- Inner half of a toy robot's left boot, which houses a wheel drive. 100,000 a year, smooth floors.
- Datum: the floor under the knee; y rearward, z up, d inward from the joint with the outer half. The other foot leaves room to d = 40.
- Outer half: three 2.2 mm screws, driven from this side at (0, 90.5), (-37, 13.8) and (37.3, 25), into bosses whose 4.5 mm spigots stand 0.8 mm past the joint.
- Thigh: turns ±12° about (0, 90.5) by a 7.4 mm hole at d = 7.3 to 11.8.
- Levelling link at d = 6.1 to 9.1, on a 5.5 mm pin from the outer half at (12.5, 87.5), ending at d = 11.9.
- Motor leads: two of 0.8 mm, entering from the thigh at (15.7, 95.3), d = 1.7 to 3.5.
- Drive: flat face at d = 15.7, with 4 mm holes at (-21.3, 18.3) and (15.5, 31). Wheel 24 x 5 mm about (25, 12), d = 16 to 21.
- Toe roller 9.2 x 10 mm about (-38, 4.6), on a 2 mm pin to d = 10.
- Trim disc, 26 mm, at (12, 37.3), seated at d = 28.2, with a 4.5 mm boss behind. It takes a 90 N pull.

I let the shell do the work of brackets. It is ABS, 1.5 mm thick, and all its seats face the joint or straight away from it, so one straight pull forms them.

The knee screw's well, 7 mm at the mouth, passes through the thigh's hole and serves as the knee pin. A blind 5.7 mm socket holds the link pin's free end, so that pin is held on both sides of the link. Two 3.7 mm pegs enter the drive's holes, and ribs beside them stand against its face. The roller's pin ends in a blind bore.

Thigh, link and wheel pass through windows that open to the joint; their flanks lean by 3°, so the mould can shut there.

The disc's boss goes through a hole of about 4.7 mm, and a screw with a 6 mm washer head holds it from inside. At 90 N the head bears on 10 mm² with 9 MPa, which ABS stands.

CAD program (build123d, mm):

```python
"""Left boot inner. It is drawn as the right foot's, from the brief's datum, with X rearward, Y up and Z = d; the mirror at the end turns X forward."""

import math
from bisect import bisect
from functools import cache
from itertools import accumulate
from typing import NamedTuple
from build123d import *

CUT, COMMON = Mode.SUBTRACT, Mode.INTERSECT
FRONT, BACK = OUTER, INNER = 0, 1
WALL = 1.5
DRAFT = 1.2  # degrees, skins and walls
RIB_DRAFT = 0.6  # degrees, ribs and bosses
SHUT_DRAFT = 3  # degrees, at windows where cavity and core shut on each other
RIB = 1.1
GAP = 0.15  # between mouldings that lie against each other
LEAD_IN = 0.3
LINE_W, LINE_DEEP = 0.9, 0.4  # panel lines
PILOT_D, PILOT_DEEP, CLEAR_D, BOSS_D = 1.75, 12, 2.5, 4.5
WELL_D, WELL_OUT, WELL_FLOOR, SPIGOT = 4.7, 7, 1.5, 0.8
PIN_D = 2  # steel pins and axles
BOOT = [(2, -45, 42, 30, 30, 2.9), (5, -47.5, 44, 32, 32, 2.9), (12, -49, 45, 33, 33, 2.9), (22, -49, 44, 32.5, 32.5, 2.8), (30, -46, 42, 31.5, 31.5, 2.45), (36, -41, 40, 30.5, 30.5, 2.2), (42, -34, 38, 29.5, 29.5, 2.1), (48, -25, 36, 28.5, 28, 2.15),
        (53, -18, 34, 27, 26.5, 2.4), (59, -16, 32, 25, 24.5, 2.5), (68, -17, 28, 21.5, 22, 2.6), (80, -19.5, 23, 16, 20, 2.7), (89, -22, 20.5, 14.5, 19.5, 2.8), (96, -22, 20, 14.5, 19.5, 2.8)]
KNEE_Z = 90.5
BOOT_X = 42.5
LINK_Y = 12.5
LINK_DOWN = 3
LINK_X = 33.4
LINK_T = 3
LINK_LOW_D = 5.6
LINK_BOSS_D = 7.4
KNEE_D, KNEE_H, KNEE_SLOT_H = 20, (18, 22), (6.9, 12)
BOOT_SCREWS = [(0, KNEE_Z), (-37, 13.8), (37.3, 25)]
BAND = [(-52, 32.5), (-37, 33), (-28, 26.5), (-26.5, 21.5), (-16, 19), (-9, 11), (50, 12), (50, 24), (14, 26), (0, 29), (1, 21), (-7, 20.5), (-13, 27), (-20, 30.5), (-26.5, 30.5), (-32, 38.5), (-48, 39.5)]
INSTEP_LINE = [(-19.8, 54.6), (-18.2, 51.5), (-21, 44.2), (-17.9, 37.7), (-9, 31.3)]
INSTEP_STRIP, INSTEP_HALF = [(-19, 50.2), (-33, 37.5), (-42, 39), (-22, 53.5)], 7
BOOT_LINES = [[(-29.5, 25), (-39, 24), (-52, 18.5)], [(-39, 22.7), (-41.8, 14.7), (-46.3, 13.6), (-47, 19.4)], INSTEP_LINE, [(-25, 89.5), (-11.5, 91.5)]]
BOOT_LEDGES = [[(-46.2, 13, 14.1), (-47, 19.4, 11.1)], [(-21, 44.2, 19.5), (-20.1, 46.6, 16.7), (-19.1, 49.1, 12.1), (-18.2, 51.8, 2.5)]]
ANKLE = (12, 37.3)
ANKLE_D = 26
ANKLE_SEAT = 28.2
ANKLE_BOSS = 4  # a screw holds each disc from inside
ROLLER_GUARD = [(-45.6, 3.4), (-42.6, 0.9), (-30, 0.9), (-26.5, 3.4)]
WHEEL_D = 24
WHEEL_W = 5
WHEEL_X = 15.95
MOTOR_AT = (-9, 30)
AXLE_AT = (25, WHEEL_D / 2)
CASE_WALL = 1.2
CASE_ROOM = 11
CASE_HALF = 15.7
CASE_MOUNTS = [(-21.3, 18.3), (15.5, 31)]
MOUNT_D = 3.8
MOTOR_L = 25
ROLLER_AT, ROLLER_W = (-38, 4.6), 10


def oblong(x0, y0, x1, y1, r=0):
    return [(x0, y0, r), (x1, y0, r), (x1, y1, r), (x0, y1, r)]


def inset(points, by):
    """The outline (x, y, corner radius) moved inward."""
    ring = list(zip(points[-1:] + points[:-1], points, points[1:] + points[:1]))
    way = math.copysign(1, sum(p[0] * q[1] - q[0] * p[1] for _, p, q in ring))
    moved = []
    for o, p, q in ring:
        a, b = (Vector(*p[:2]) - Vector(*o[:2])).normalized(), (Vector(*q[:2]) - Vector(*p[:2])).normalized()
        shift = Vector(-a.Y - b.Y, a.X + b.X) * (way * by / (1 + a.dot(b)))
        radius = max(p[2] - by * way * math.copysign(1, a.cross(b).Z), 0.2) if len(p) > 2 and p[2] else 0
        moved.append((p[0] + shift.X, p[1] + shift.Y, radius))
    return moved


def contour(points, z=0):
    """A closed wire through (x, y) or (x, y, corner radius)."""
    corners = []
    for o, p, q in zip(points[-1:] + points[:-1], points, points[1:] + points[:1]):
        at = Vector(p[0], p[1], z)
        if len(p) > 2 and p[2]:
            a, b = (Vector(o[0], o[1], z) - at).normalized(), (Vector(q[0], q[1], z) - at).normalized()
            half = math.acos(a.dot(b)) / 2
            corners.append([at + a * (p[2] / math.tan(half)), at + (a + b).normalized() * (p[2] / math.sin(half) - p[2]), at + b * (p[2] / math.tan(half))])
        else:
            corners.append([at])
    edges = []
    for corner, following in zip(corners, corners[1:] + corners[:1]):
        edges += [Edge.make_three_point_arc(*corner)] if len(corner) == 3 else []
        edges.append(Edge.make_line(corner[-1], following[0]))
    return Wire(edges)


def prism(points, z0, z1, draft=DRAFT, true_at=None):
    """A drafted extrusion that narrows from z0 to z1 and has the outline's size at true_at (or z0)."""
    slope, true_at = math.tan(math.radians(draft)) * math.copysign(1, z1 - z0), z0 if true_at is None else true_at
    return Solid.make_loft([contour(inset(points, (z - true_at) * slope), z) for z in (z0, z1)], ruled=True)


def stroke(path, width):
    """The outline of a band along an open path."""
    ways = [(Vector(*q) - Vector(*p)).normalized() for p, q in zip(path, path[1:])]
    sides = [Vector(-a.Y - b.Y, a.X + b.X) * (width / 2 / (1 + a.dot(b))) for a, b in zip(ways[:1] + ways, ways + ways[-1:])]
    return [(p[0] + s.X, p[1] + s.Y) for p, s in zip(path, sides)] + [(p[0] - s.X, p[1] - s.Y) for p, s in zip(path, sides)][::-1]


def rib(path, z0, z1, thick=RIB):
    """A rib along a path: its tip at z0, its root at z1."""
    return prism(stroke(path, thick), z0, z1, -RIB_DRAFT)


def post(at, d, z0, z1, draft=RIB_DRAFT):
    """A round boss or core pin of diameter d at z0 that thickens toward z1."""
    foot = Plane((at[0], at[1], z0), x_dir=(1, 0, 0), z_dir=(0, 0, z1 - z0))
    if not draft:
        return Solid.make_cylinder(d / 2, abs(z1 - z0), foot)
    return Solid.make_cone(d / 2, d / 2 + abs(z1 - z0) * math.tan(math.radians(draft)), abs(z1 - z0), foot)


def pin(at, d, z0, z1):
    return post(at, d, z0, z1, 0)


def peg(at, d, root, tip, draft=0, lead=LEAD_IN):
    """A pin with a lead-in at its tip, where its diameter is d."""
    foot = d / 2 + abs(tip - root) * math.tan(math.radians(draft))
    return turned([(0, root), (foot, root), (d / 2, tip - math.copysign(lead, tip - root)), (d / 2 - lead, tip), (0, tip)], at)


def eased(at, d, floor, mouth, draft=0, lead=LEAD_IN):
    """A bore with a lead-in at its mouth; its diameter at the floor is d."""
    r, out = d / 2 + abs(mouth - floor) * math.tan(math.radians(draft)), math.copysign(1, mouth - floor)
    return turned([(0, floor), (d / 2, floor), (r, mouth - out * lead), (r + lead + 0.05, mouth + out * 0.05), (0, mouth + out * 0.05)], at)


def turned(profile, at=(0, 0), along="Z"):
    """A body of revolution from (radius, place on the axis, corner radius) about an axis through at."""
    solid = Solid.revolve(Face(Plane.XZ * contour(profile)), 360, Axis.Z)
    way = {"Z": Rot(0, 0, 0), "X": Rot(0, 90, 0), "-X": Rot(0, -90, 0) * Rot(0, 0, 180), "Y": Rot(-90, 0, 0) * Rot(0, 0, 90)}[along]
    return Pos(*at) * way * solid


def above(z=0):
    return Solid.make_box(600, 600, 100, Plane((-300, -300, z)))


def curve_through(rows, count):
    """Rows at even steps on curves that pass through the given ones and never overshoot them."""
    steps = [math.hypot(b[0] - a[0], max(abs(v - u) for u, v in zip(a[1:4], b[1:4]))) for a, b in zip(rows, rows[1:])]
    rates = [[(v - u) / h for u, v in zip(a, b)] for a, b, h in zip(rows, rows[1:], steps)]
    slopes = [rates[0], *([2 * p * q / (p + q) if p * q > 0 else 0 for p, q in zip(a, b)] for a, b in zip(rates, rates[1:])), rates[-1]]
    run, out = [0, *accumulate(steps)], []
    for i in range(count):
        s = i * run[-1] / (count - 1)
        k = min(bisect(run, s) - 1, len(steps) - 1)
        t, h = (s - run[k]) / steps[k], steps[k]
        out.append([(1 + 2 * t) * (1 - t) ** 2 * a + t * (1 - t) ** 2 * h * p + t * t * (3 - 2 * t) * b + t * t * (t - 1) * h * q for a, b, p, q in zip(rows[k], rows[k + 1], slopes[k], slopes[k + 1])])
    return out


def sunk(rows, depth):
    """The rows of the surface that lies depth under the skin (over it, if negative)."""
    fine, out = curve_through(rows, 900), []
    low, high = fine[0][0], fine[-1][0]
    inner, outer = (max, min) if depth > 0 else (min, max)
    for row in fine[::15] + fine[-1:]:
        v = low + 0.97 * depth + (row[0] - low) * (1 - 1.94 * depth / (high - low))
        near = [(r, math.copysign(math.sqrt(depth**2 - (r[0] - v) ** 2), depth)) for r in fine if abs(r[0] - v) < abs(depth)]
        out.append((v, inner(r[1] + d for r, d in near), outer(r[2] - d for r, d in near), outer(r[3] - d for r, d in near), row[4]))
    return out


def section(v, u0, u1, depth, n, tilt, skirt):
    """Half a superellipse across the skin; it begins a skirt below the parting and leans by the draft."""
    middle, half, high = (u0 + u1) / 2, (u1 - u0) / 2, depth + skirt
    lean = math.tan(math.radians(DRAFT)) * high
    turns = [k * math.pi / 400 for k in range(401)]
    rise = [math.sin(t) ** (2 / n) if 0 < k < 400 else 0 for k, t in enumerate(turns)]
    fine = [(middle + (half - lean * r) * math.copysign(abs(math.cos(t)) ** (2 / n), math.cos(t)), high * r - skirt) for t, r in zip(turns, rise)]
    run = [0, *accumulate(math.dist(a, b) for a, b in zip(fine, fine[1:]))]
    spots = [(bisect(run, s := run[-1] * k / 12) - 1, s) for k in range(1, 12)]
    flat = [fine[0], *([a + (b - a) * (s - run[i]) / (run[i + 1] - run[i]) for a, b in zip(fine[i], fine[i + 1])] for i, s in spots), fine[-1]]
    points = [Vector(u, v + tilt * h, h) for u, h in flat]
    ways = [Vector(-lean, way * high * tilt, way * high).normalized() * (run[-1] / 12) for way in (1, -1)]
    return Wire([Edge.make_spline(points, ways, parameters=list(range(13)), scale=False), Edge.make_line(points[-1], points[0])])


def skin(table, half=0, depth=0, count=22):
    """One half of a sculpted body, or the body that lies depth inside it."""
    rows = [(*r[:3], r[3 + half], r[5]) for r in table]
    rows = curve_through(sunk(rows, depth) if depth else rows, count)
    slope = math.tan(math.radians(DRAFT))
    return Solid.make_loft([section(*r, slope * (1 - 2 * k / (count - 1)), 0.8 + 0.15 * depth) for k, r in enumerate(rows)])


def fields(raised, outlines, true_at):
    """Reliefs: what the outlines cut out of a body that stands proud of the skin."""
    return [solid for points in outlines for solid in (raised & prism(points, -2, 40, RIB_DRAFT, true_at)).solids()]


def lines(floor, paths):
    """Cutters for panel lines: narrow bands down to a body that lies under the skin."""
    return [max((prism(stroke(path, LINE_W), -0.4, 40, -RIB_DRAFT, 16) - floor).solids(), key=lambda solid: solid.volume) for path in paths]


def ledge(points):
    """A cutter for the lip at -X of a panel line, down to these points."""
    lean = [-1, *(0 for _ in points[2:]), 1]
    return Solid.make_loft([Wire.make_polygon([(x, y, z), (x - 2, y, z), (x - 2, y + way, 40), (x, y + way, 40)]) for (x, y, z), way in zip(points, lean)])


def pilot(at, mouth, end):
    """The drafted core hole for a tapping screw."""
    return post(at, PILOT_D, mouth, end, -RIB_DRAFT)


def add_bosses(places, tip=0, deep=PILOT_DEEP):
    """In a hollow: bosses that stand down to tip. Those that reach the parting go on as spigots."""
    add([post(at, BOSS_D, tip, 40) for at in places], mode=CUT)
    add([pilot(at, tip - (0.1 if tip else SPIGOT + 0.1), tip + deep) for at in places])


def add_wells(places):
    """In a hollow: the walls of the screw wells, with seats for the spigots of the other half."""
    add([post(at, WELL_OUT, 0, 40) for at in places], mode=CUT)
    add([pin(at, d, -1, end) for at in places for d, end in ((BOSS_D + GAP, SPIGOT), (CLEAR_D, SPIGOT + WELL_FLOOR + 1))])


def spigots(places):
    return [peg(at, BOSS_D, 0, -SPIGOT) - pilot(at, -SPIGOT - 0.1, 1) for at in places]


def wells(places):
    return [post(at, WELL_D, SPIGOT + WELL_FLOOR, 45) for at in places]


class Forms(NamedTuple):
    """A moulding: the body that the cavity forms, what the core leaves hollow in it, what stands into the core, the cavity's pins that reach past the parting, what is moulded in, and the core's saddles that stand out through windows."""

    outside: Part
    hollow: Part = None
    lugs: tuple = ()
    pins: tuple = ()
    inserts: tuple = ()
    saddles: tuple = ()


def moulded(forms):
    with BuildPart() as piece:
        add(forms.outside)
        if forms.hollow:
            add(forms.hollow, mode=CUT)
        if forms.lugs:
            add(forms.lugs)
        if forms.pins or forms.inserts:
            add([*forms.pins, *forms.inserts], mode=CUT)
    return piece.part


@cache
def boot_forms(half):
    knee, face, r, slot = (0, KNEE_Z), KNEE_H[half], KNEE_D / 2, KNEE_SLOT_H[half]
    link, seat = (LINK_Y, KNEE_Z - LINK_DOWN), BOOT_X - LINK_X + GAP
    link_core, shoulder = post(link, 2.4, 9, -seat - 4), LINK_T + 2 * GAP - seat
    floor, wheel_top = skin(BOOT, half, LINE_DEEP, 30), WHEEL_X + WHEEL_W + 0.8
    windows = [prism(oblong(-16.5, 93, 15.5, 104), -1, slot, SHUT_DRAFT, slot), prism(oblong(AXLE_AT[0] - 10.4, -2, AXLE_AT[0] + 10.2, 4.8), -1, wheel_top, SHUT_DRAFT, wheel_top)]
    if half == INNER:
        windows.append(prism(oblong(0, 93, LINK_Y + 4.8, 103), -1, seat + 0.3, SHUT_DRAFT, seat + 0.3))  # link and wires
    with BuildPart() as outside:
        add(skin(BOOT, half, 0, 30))
        add(fields(skin(BOOT, half, -0.5, 30), [BAND], 25))
        add(skin(BOOT, half, -0.35, 30) & prism(INSTEP_STRIP, -2, INSTEP_HALF, RIB_DRAFT))
        add(lines(floor, BOOT_LINES), mode=CUT)
        add([ledge(points) - floor for points in BOOT_LEDGES], mode=CUT)
        add(turned([(0, 0), (r + 0.2, 0), (r, face - 1.8), (r - 2.2, face), (5.6, face), (5.4, face - 0.5), (0, face - 0.5)], knee))
        add([Pos(*knee) * Rot(0, 0, 36 * k) * prism(oblong(r - 0.9, -1, r + 0.3, 1), face + 1, face - 3, RIB_DRAFT) for k in range(10)], mode=CUT)
        add([prism(ROLLER_GUARD, 0, ROLLER_W / 2 + 1.8, SHUT_DRAFT), post(ANKLE, ANKLE_D - 1, ANKLE_SEAT, 15, DRAFT)])
        add(post(ANKLE, ANKLE_D + 0.3, ANKLE_SEAT, 40), mode=CUT)
        if half == INNER:
            add(wells(BOOT_SCREWS), mode=CUT)
        add(above(), mode=COMMON)
    with BuildPart() as hollow:
        add(skin(BOOT, half, WALL, 30))
        add(post(ANKLE, ANKLE_D + 3.3, ANKLE_SEAT - WALL, 40), mode=CUT)
        add(post(ANKLE, WELL_OUT + 0.4, ANKLE_SEAT - ANKLE_BOSS, 40), mode=CUT)
        add([post(ANKLE, BOSS_D + GAP, ANKLE_SEAT + 0.1, 20, 1), post(knee, KNEE_D - 4.6, face - 2, -1)])
        add(windows)
        add(post(ROLLER_AT, 2 * ROLLER_AT[1] + 1, ROLLER_W / 2 + 0.3, -1))
        add(post(ROLLER_AT, 4.1, ROLLER_W / 2 + 0.3, 40), mode=CUT)
        add(eased(ROLLER_AT, PIN_D + 0.1, 10.2, ROLLER_W / 2 + 0.3, lead=0.4))
        add([peg(at, MOUNT_D - 0.12, 40, CASE_HALF - 4, RIB_DRAFT, 0.6) + rib([(at[0] - 3.2, at[1]), (at[0] + 3.2, at[1])], CASE_HALF + 0.05, 40) for at in CASE_MOUNTS], mode=CUT)
        add(post(MOTOR_AT, 3, CASE_ROOM + 2 * CASE_WALL - CASE_HALF + MOTOR_L + 1.6, 40), mode=CUT)
        if half == INNER:
            add([post(knee, 10, slot, 40), post(link, LINK_LOW_D + 3, seat, 40)], mode=CUT)
            add(eased(link, LINK_LOW_D + 0.1, seat + 4, seat))
            add_wells(BOOT_SCREWS)
        else:
            add([post(knee, 7, slot - 0.1, 40), post(link, LINK_BOSS_D, 0, 40)], mode=CUT)
            add(link_core)
            add_bosses(BOOT_SCREWS)
    link_pin = post(link, LINK_BOSS_D, 0, shoulder, -RIB_DRAFT) + peg(link, LINK_LOW_D - 0.1, shoulder, -seat - 2.6, RIB_DRAFT, 0.4) - link_core
    return Forms(outside.part, hollow.part, [*spigots(BOOT_SCREWS), link_pin] if half == OUTER else (), saddles=windows)


@cache
def make_right_boot_inner():
    return moulded(boot_forms(INNER))


part = make_right_boot_inner()

with BuildPart() as piece:
    mirror(part, Plane.YZ)

result = piece.part
```
